A 72 g indoor drone lands on four of these, one under each motor pod. Take the underside of the pod's floor as datum.

The floor is 0.9 mm thick and has a 2.2 mm hole on the motor's axis. Above the floor there is 1.0 mm of room before the motor's end. The motor's leads, 0.6 mm thick, come down into that room 1.9 mm from the axis and must not be pinched. Cooling air leaves through two windows that start about 2.7 mm from the axis, so don't cover them.

The lowest other part of the drone, its camera, hangs up to 1.7 mm below the datum as it tilts. It must stay off a flat floor. The drone may fall from 1 m and land on a single foot, on wood that we don't want to mark. The line fits them by hand, without glue or tools. We need 800,000 a year.

A soft landing, no marks and a push fit all point to a rubbery material, so the foot is moulded in TPE.

The dome is 2.3 mm high, which keeps the camera about 0.6 mm off the floor. At 5.5 mm across it ends practically where the air windows begin.

A 2.2 mm stem fills the hole. Above the floor it widens to a 2.9 mm head, which squeezes through and then holds by 0.35 mm all round. The head's top is coned as a lead-in. It ends 0.7 mm above the floor, 0.3 mm below the motor, and its edge stays clear of the leads.

The mould parts along the foot's axis, so the barb is no undercut. The gate goes on the end of the stem, where it is hidden.

The model, in FreeCAD:

```python
"""Foot. Heights are from the ground that it stands on; the underside of the pod's floor, the brief's datum, is at POD_BOTTOM."""

import math

import FreeCAD as App
import Part
from FreeCAD import Vector

POD_BOTTOM = 2.3
MOTOR_Z = 4.2
FOOT_D = 5.5
FOOT_STEM_D, FOOT_HEAD_D, FOOT_LIP, FOOT_TOP = 2.2, 2.9, POD_BOTTOM + 0.9, MOTOR_Z - 0.3


def make_foot():
    """A dome on a barbed stem, which snaps through the pod's floor."""
    stem, head = FOOT_STEM_D / 2, FOOT_HEAD_D / 2
    up = Vector(0, 0, 1)

    # The dome touches the ground at the origin and is FOOT_D wide at POD_BOTTOM
    radius = ((FOOT_D / 2) ** 2 + POD_BOTTOM ** 2) / (2 * POD_BOTTOM)
    rim_angle = math.degrees(math.asin((POD_BOTTOM - radius) / radius))
    dome = Part.makeSphere(radius, Vector(0, 0, radius), up, -90, rim_angle, 360)

    neck = Part.makeCylinder(stem, FOOT_LIP - POD_BOTTOM, Vector(0, 0, POD_BOTTOM))
    lip = Part.makeCylinder(head, 0.15, Vector(0, 0, FOOT_LIP))
    barb = Part.makeCone(head, stem - 0.1, FOOT_TOP - FOOT_LIP - 0.15, Vector(0, 0, FOOT_LIP + 0.15))
    return dome.multiFuse([neck, lip, barb]).removeSplitter()


result = make_foot()
Part.show(result)
```
